- Holds three metal contact bars against the skin over a forearm muscle, in the wall of an arm prosthesis's socket.
- Bars: 13 × 3 × 1.5 mm with round ends. They lie across the arm, 8 mm apart along it, and must stand clear of the holder's face.
- Socket wall: 2.4 mm thick. The holder is bedded in sealant in a recess about 1 mm deep, whose floor is curved about the arm's length at R 44.
- The bars' tops may stand no more than 2 mm above the wall.
- One screened lead, 1.5 mm thick, arrives along the arm from the wrist end, close to the recess's floor. Its two cores and screen each go to one bar.
- Room in the wall: 28 mm along the arm, 20 mm across.
- Sweat and skin contact all day.
- 400 a year.

The holder has to be thin, curved behind and hollow for a lead, and only 400 a year are needed. I print it in PA12 powder, which needs no mould for the curved back.

It measures 24 × 17 mm and is 2.4 mm thick in the middle. The back follows the recess at R 44, so the long edges thin to about 1.6 mm.

Three pockets of 13.3 × 3.3 mm, 1 mm deep, leave each bar 0.5 mm proud. With the holder sunk 1 mm, the bars stand 2.4 − 1 + 0.5 = 1.9 mm above the wall, inside the 2 mm allowed.

A channel 3 mm wide and 1.6 mm deep runs in from the wrist end under all three pockets. The pockets' floors are 1.4 mm thick there, so it goes right through them and leaves each pocket open behind. PA12 melts at about 180 °C and a soldering iron works at over 300 °C, so the bars mustn't be soldered in their pockets. The two cores and the screen are drawn out through the pockets, soldered to the bars clear of the holder and left to cool; then the slack is drawn back, the bars are set in and the channel is potted against sweat. The face's outer edge is rounded to 0.8 mm for the skin.

CAD program (FreeCAD, mm):

```python
"""Electrode holder."""

import FreeCAD as App
import Part
from FreeCAD import Vector

HOLDER = (24, 17, 2.4)
HOLDER_BACK_R = 44
BAR, BAR_PITCH, BAR_SUNK = (13, 3, 1.5), 8, 1  # the bars lie across the muscle's fibres, and stand 1.9 at most above the wall
LEAD_D = 1.5


def holder_blank(gap=0):
    """An electrode holder's outside, or its bed with a gap for sealant."""
    length, width = HOLDER[0] + 2 * gap, HOLDER[1] + 2 * gap
    blank = Part.makeBox(length, width, HOLDER[2] + 1 + 4 * gap, Vector(-length / 2, -width / 2, -1))
    blank = blank.makeFillet(2 + gap, [e for e in blank.Edges if e.BoundBox.ZLength > 1])
    back = Part.makeCylinder(HOLDER_BACK_R + gap / 2, 2 * HOLDER[0], Vector(-HOLDER[0], 0, HOLDER_BACK_R), Vector(1, 0, 0))
    return blank.common(back)


def bar_slot(x):
    """The round-ended pocket for one bar."""
    r = (BAR[1] + 0.3) / 2
    y = (BAR[0] + 0.3) / 2 - r
    z = HOLDER[2] - BAR_SUNK
    a, b = Vector(x + r, -y, z), Vector(x + r, y, z)
    c, d = Vector(x - r, y, z), Vector(x - r, -y, z)
    outline = Part.Wire([
        Part.LineSegment(a, b).toShape(),
        Part.Arc(b, Vector(x, y + r, z), c).toShape(),
        Part.LineSegment(c, d).toShape(),
        Part.Arc(d, Vector(x, -y - r, z), a).toShape(),
    ])
    return Part.Face(outline).extrude(Vector(0, 0, BAR_SUNK))


holder = holder_blank()
holder = holder.makeFillet(0.8, [e for e in holder.Edges if e.CenterOfMass.z > HOLDER[2] - 0.001])
for x in (-BAR_PITCH, 0, BAR_PITCH):
    holder = holder.cut(bar_slot(x))
leads = Part.makeBox(HOLDER[0] / 2 + BAR_PITCH + 1, 3, 3, Vector(-HOLDER[0] / 2, -1.5, LEAD_D + 0.1 - 3))
holder = holder.cut(leads)  # the lead's two cores and its screen run to the bars here, and are potted

result = holder.removeSplitter()
Part.show(result)
```
